A spray pump stands on a bracket that slides sideways on a sheet-steel base to tension its belt. The four M8 screws come from above. Nobody can hold a spanner underneath. Design what takes the screws' threads.

Datum is the midpoint between the two screws of a pair, which are 120 apart in the direction of sliding. The base is 3 mm thick. Each screw has its own slot, 9 wide and 41 long, along that same line. The screws are 16 long, and 7 of that is used up by bracket and base. There is 30 of height below the base, and a rib stands 25 to one side of the screws' line.

The belt pulls about 400 N in all. It is damp underneath. Each machine has two pairs, and we build 300 a year.

Two threads in one bar stop each other from turning, so no spanner is needed below. Loose nuts would need one, and welded nuts couldn't slide.

The bar is 8 mm S235, 150 x 22. The screws reach 9 mm below the base, so they fill the whole thread and stand out by 1. At 22 wide, the bar bears on 6.5 mm of sheet either side of the slot and stays 14 from the rib. Past each thread it runs on for 11.

The belt's 400 N is shared by four screws and held by friction, which asks little of them. The thickness is there for the thread.

It is laser-cut, then drilled and tapped M8 at 60 either side of the middle. Zinc plating suits it better than paint, which would fill the threads and creep under the clamped face.

The model, in CadQuery:

```python
"""Riser bar."""

import cadquery as cq

BACKING_W = 22
BACKING_T = 8
RISER_BOLTS = [(x, y) for x in (-60, 60) for y in (-88, 88)]
SIDES = (1, -1)

d = 8
half = RISER_BOLTS[-1][0]

result = (
    cq.Workplane("XY")
    .box(2 * half + 30, BACKING_W, BACKING_T, centered=(True, True, False))
    .edges("|Z")
    .fillet(3)
    .faces(">Z")
    .workplane(origin=(0, 0, BACKING_T))
    .pushPoints([(side * half, 0) for side in SIDES])
    .hole(d)
)
```
